A sliding plate moves 21 mm to either side of its middle, and two slot sensors must report its ends. This part interrupts their light.

Datum: the plate's mounting face, midway between two M3 threads at y ±25; y is the direction of travel, and heights go toward the sensors. The plate is 10 mm thick and ends at x -3.5. The fixed sensors sit at y ±52 from mid-stroke. Their gaps are 5 mm wide, centred on x -11.5, and open from height 5 to 16. The arm next to the plate is 4 mm thick. Enter the gap by at least 5 mm. On half of the pieces a fixed disc 40 mm across, centred on x -29.5 and on mid-stroke, hangs over the blade's path down to height 11.

Each sensor should switch 0.5 mm before the plate's stop; it can be set by ±0.5 mm. On the mounting side a fixed deck begins at x 4.5, only 1 mm from the plate's face.

No load beyond its own weight. Clean room, alcohol wiping. 800 pieces a year.

One blade can serve both sensors if its length is right. A sensor at 52 mm has to switch after 20.5 mm of travel, so the blade must reach 31.5 mm to each side: 63 mm in all.

It is an angle of 1.2 mm stainless 304, laser-cut and bent once. The foot runs under the plate and 8 mm past its edge, which leaves room for the sensor's inner arm between plate and blade. The blade then rises to 10.5 mm and enters the gap by 5.5 mm, with 1.9 mm of air on each side. Its top edge passes 0.5 mm under the disc, which is why it goes no deeper.

Behind the screws the foot ends at x 3.2. The sheet is thicker than the 1 mm between plate and deck, so a longer foot would strike the deck; this one stays 1.3 mm away from it. The 3.4 mm screw holes leave a little play, which the sensors' own adjustment takes up.

The model, in OpenSCAD:

```openscad
// Flag. Origin between its screws, on the shift plate's underside.

$fn = 96;

CLEAR = 3.4;  // M3
SHEET = 1.2;
SHIFT = 21;  // the plate's travel each way from the middle
LIMIT_X = -82;
LIMIT_Y = 52;
FLAG_HOLE = [-70.5, 25];
LIMIT_EARLY = 0.5;

blade = LIMIT_X - FLAG_HOLE[0];  // middle of the upright sheet
front = 3.2;
top = 10.5;
width = 2 * (LIMIT_Y - SHIFT + LIMIT_EARLY);
bend = SHEET;  // inner radius
eps = 0.01;

function arc(c, r, from, to, n = $fn / 4) =
    [for (i = [0 : n]) let (a = from + (to - from) * i / n) c + r * [cos(a), sin(a)]];

// The section of the bent sheet, x across and y up.
module section() {
    centre = [blade + SHEET / 2 + bend, bend];
    polygon(concat(
        [[front, 0]],
        arc(centre, bend, 270, 180),
        [[blade + SHEET / 2, top], [blade - SHEET / 2, top]],
        arc(centre, bend + SHEET, 180, 270),
        [[front, -SHEET]]
    ));
}

difference() {
    rotate([90, 0, 0])
        linear_extrude(width, center = true)
            section();
    for (y = [-FLAG_HOLE[1], FLAG_HOLE[1]])
        translate([0, y, -SHEET - eps])
            cylinder(d = CLEAR, h = SHEET + 2 * eps);
}
```
